A finger bar, 20 mm wide and 2 mm thick, slides in a 2.5 mm gap beside a fixed link. Your part closes the open side of that gap and lets the bar out in an emergency. The bar's other end, 158.5 mm away, stays in a gap that is closed at both ends.

Measure along the link from the first rivet. Two 3.2 mm blind rivets with 6 mm spacers hold the part at 0 and 10 mm. At 47 mm it carries a turned rivet with a 3 mm shank, whose 6 mm cone, with a slope of 35 degrees, stands 1.8 mm into the gap and keeps the bar in. Beyond 52 mm the link itself bends away from the gap.

In use the bar presses the part outward with up to 7 N, and pushes along the gap toward the cone with up to 6 N. A helper must be able to pull the bar out past the cone with less than 40 N, or open the part by hand, as often as needed. It works beside a patient's hand and is wiped clean. 60 a year.

The bar must lift the cone by 2 - (2.5 - 1.8) = 1.3 mm to get out, and the part must spring back each time. That calls for a leaf spring: 1 mm stainless 301 strip, 12 mm wide, which also stands wiping.

The free length from the spacer's edge to the cone is 34 mm. Lifting it 1.3 mm takes 3 x 193,000 x 1 x 1.3 / 34³ = 19 N and stresses the strip to about 330 MPa, well within spring temper. With the cone's slope and friction I expect a pull of 25 to 35 N on the bar close to the cone, to be tested. At the bar's middle the closed gap at the other end takes half the pull, so it needs 50 to 70 N, over the 40 N allowed: the helper must be told to pull at this end, or to open the strip by hand first. The 7 N in use bends the strip only about 0.4 mm, so the bar stays in.

Past the cone the end flares 35 degrees away from the gap, as a finger tab with 5.5 mm rounded corners. The blank is cut by laser, flared on the brake and tumbled.

CAD program (build123d, mm):

```python
"""Upper clip. A leaf that closes the gap; pulling its flared end lets the finger bar out.

The first rivet, the brief's zero, is at y = -18, and the part runs from it toward -y; the face on the gap is at x = 0.
"""

import math
from build123d import *

CLIP_T = 1  # stainless spring strip, so that the upper clip springs back
RIVET_HOLE = 3.3
SHANK_HOLE = 3.1
CLIP_W, CLIP_START, CLIP_NOSE_R = 12, -13, 5.5
CLIP_ROOT_Y, CLIP_HEEL_Y, CLIP_TIP_Y = -18, -28, -65
FLARE_Y = -70.5
CLIP_FLARE, CLIP_FLARE_L, CLIP_FLARE_R = 35, 10, 4


def polar(radius, angle, centre=(0, 0)):
    return centre[0] + radius * math.cos(math.radians(angle)), centre[1] + radius * math.sin(math.radians(angle))


def headings(posts):
    """The direction of each straight of a band laid round posts (x, y, radius); a positive radius turns it left."""
    return [math.degrees(math.atan2(b[1] - a[1], b[0] - a[0]) - math.asin((b[2] - a[2]) / math.dist(a[:2], b[:2]))) for a, b in zip(posts, posts[1:])]


def ribbon(posts, thickness, plane=Plane.XY):
    """The section of a strip whose middle runs round the posts; the first and last, of radius 0, are its ends."""
    ways = headings(posts)
    with BuildSketch(plane) as section:
        with BuildLine():
            ends = []
            for side in (-thickness / 2, thickness / 2):
                runs = [[polar(p[2] + side, way - 90, p) for p in pair] for way, pair in zip(ways, zip(posts, posts[1:]))]
                for run in runs:
                    Line(*run)
                for way, run, following in zip(ways, runs, runs[1:]):
                    TangentArc(run[1], following[0], tangent=polar(1, way))
                ends.append((runs[0][0], runs[-1][1]))
            for across in zip(*ends):
                Line(*across)
        make_face()
    return section.sketch


def flare_posts(thickness, start, angle, length, inside):
    """A strip along -y with a face at x = 0, whose end is bent toward +x, or -x for a negative angle."""
    x, radius = -thickness / 2, math.copysign(inside + thickness / 2, angle)
    centre = (x + radius, FLARE_Y)
    return [(x, start, 0), (*centre, radius), (*polar(length, angle - 90, polar(radius, angle - 180, centre)), 0)]


flare = flare_posts(CLIP_T, CLIP_START, -CLIP_FLARE, CLIP_FLARE_L, CLIP_FLARE_R)
with BuildPart() as clip:
    extrude(ribbon(flare, CLIP_T), amount=CLIP_W / 2, both=True)
    fillet(clip.edges().filter_by(lambda e: abs(e.length - CLIP_T) < 1e-3 and math.dist((e.center().X, e.center().Y), flare[-1][:2]) < 1e-3), CLIP_NOSE_R)
    with BuildSketch(Plane.YZ):
        with Locations((CLIP_ROOT_Y, 0), (CLIP_HEEL_Y, 0)):
            Circle(RIVET_HOLE / 2)
        with Locations((CLIP_TIP_Y, 0)):
            Circle(SHANK_HOLE / 2)
    extrude(amount=-CLIP_T, mode=Mode.SUBTRACT)

result = clip.part
```
